Something soft is needed on the end of each leg of a small quadcopter, to grip the floor and take the knock of landing.
- The leg is a sawn metal tube, 6 mm outside and 4 mm inside, leaning 5° from upright.
- The worst landing puts 76 N on one leg.
- It goes on by hand without glue, stays on in flight, and can be replaced by the user.
- It meets concrete, wet grass, sun and frost.
- 8,000 are needed a year, four for each craft.

Holding on without glue means stretching over the tube. The bore is 5.6 mm for a 6 mm leg, a stretch of 7%, and it grips over 9 mm of length. EPDM keeps its spring in sun, rain and frost, and compression moulding gives the whole shape in one pressing.

The tube's end is a ring of only 15.7 mm², so 76 N presses on the rubber with 4.8 MPa. A 3 mm sole lies between that sawn edge and the floor. The outside is 10 mm, which leaves a 2.2 mm wall, and the height is 12 mm.

Because the leg leans, the foot lands on one side of its sole. A 1.5 mm radius there rolls onto the floor where a sharp corner would tear. At the top, a 0.4 mm chamfer inside opens the bore to 6.4 mm and helps the tube in; the same chamfer outside only takes off the sharp edge.

The part in FreeCAD (millimetres):

```python
"""Foot."""

import FreeCAD as App
import Part
from FreeCAD import Vector

LEAD_IN = 0.4
FOOT_D, FOOT_H, FOOT_R = 10, 12, 1.5
FOOT_SOLE, FOOT_BORE = 3, 5.6

foot = Part.makeCylinder(FOOT_D / 2, FOOT_H)
foot = foot.makeFillet(FOOT_R, [e for e in foot.Edges if abs(e.CenterOfMass.z) < 1e-3])
foot = foot.cut(Part.makeCylinder(FOOT_BORE / 2, FOOT_H, Vector(0, 0, FOOT_SOLE)))
foot = foot.makeChamfer(LEAD_IN, [e for e in foot.Edges if abs(e.CenterOfMass.z - FOOT_H) < 1e-3])

result = foot
Part.show(result)
```
